Three link pins on a robot's door carrier are ISO 7379 shoulder screws: 8 mm shoulder, 16 mm long, with 11 mm of M6 thread. The carrier itself is only 3 mm aluminium sheet, too thin to hold them. Design the piece that gives each screw a firm, square seat.

Work from the sheet's outer face. The sheet has a reamed 12 mm hole for this piece, and nothing may stand proud of that face, because a link's bush runs there. The screw's head must end up 12 mm outside it. Inside there is ample depth.

A tug on the door can put 100 N sideways on the shoulder, about 6 mm out. The screws come out for service, and the piece stays on the carrier for good. Quantity: 600 a year.

A thread alone locates a screw poorly: it has play, and the sideways load would rock the screw in it. The load would not bend the screw, as 100 N at 6 mm puts only about 56 MPa on the M6 core. So the boss has an 8 mm counterbore, 4 mm deep, that takes the end of the shoulder. That leaves 12 mm of the 16 mm shoulder outside, as asked, and puts the side load on the counterbore's wall.

Below it, 14 mm of M6 thread takes the screw's 11 mm. The boss is 18 mm long in all.

A 3 mm spigot fits the sheet's 12 mm hole and ends flush with its outer face. Behind it the body grows to 16 mm, and that step sits on the inside of the sheet to set the boss square. A 0.5 mm chamfer leads the spigot in.

It is a plain round part, so I turn it from 6061-T6 bar in one chucking, with the counterbore left 0.5 mm small in width and depth. It is welded to the aluminium sheet on the inside, so that no bead stands in the bush's way. The weld can pull the counterbore out of round, so it is finished to 8 mm wide and 4 mm deep afterwards, square to the sheet's outer face, and the thread is cut in the same setting, free of weld distortion.

The part in CadQuery (millimetres):

```python
"""Pin boss."""

import cadquery as cq

HEAVY_SHEET = 3
RUN_FIT = 0.04
PIN_BOSS_D = 16
PIN_BOSS_SPIGOT = 12
PIN_BOSS_L = 18
PIN_SEAT = 4
LINK_PIN_D = 8


def make_pin_boss():
    """From the carrier's outer face inward; its counterbore locates the shoulder of an ISO 7379 screw."""
    seat, spigot, r = LINK_PIN_D / 2, (PIN_BOSS_SPIGOT - RUN_FIT) / 2, PIN_BOSS_D / 2
    return (
        cq.Workplane("XZ")
        .polyline([
            (seat, 0),
            (spigot - 0.5, 0),
            (spigot, -0.5),
            (spigot, -HEAVY_SHEET),
            (r, -HEAVY_SHEET),
            (r, -PIN_BOSS_L),
            (3, -PIN_BOSS_L),
            (3, -PIN_SEAT),
            (seat, -PIN_SEAT),
        ])
        .close()
        .revolve(360, (0, 0), (0, 1))
    )


result = make_pin_boss()
```
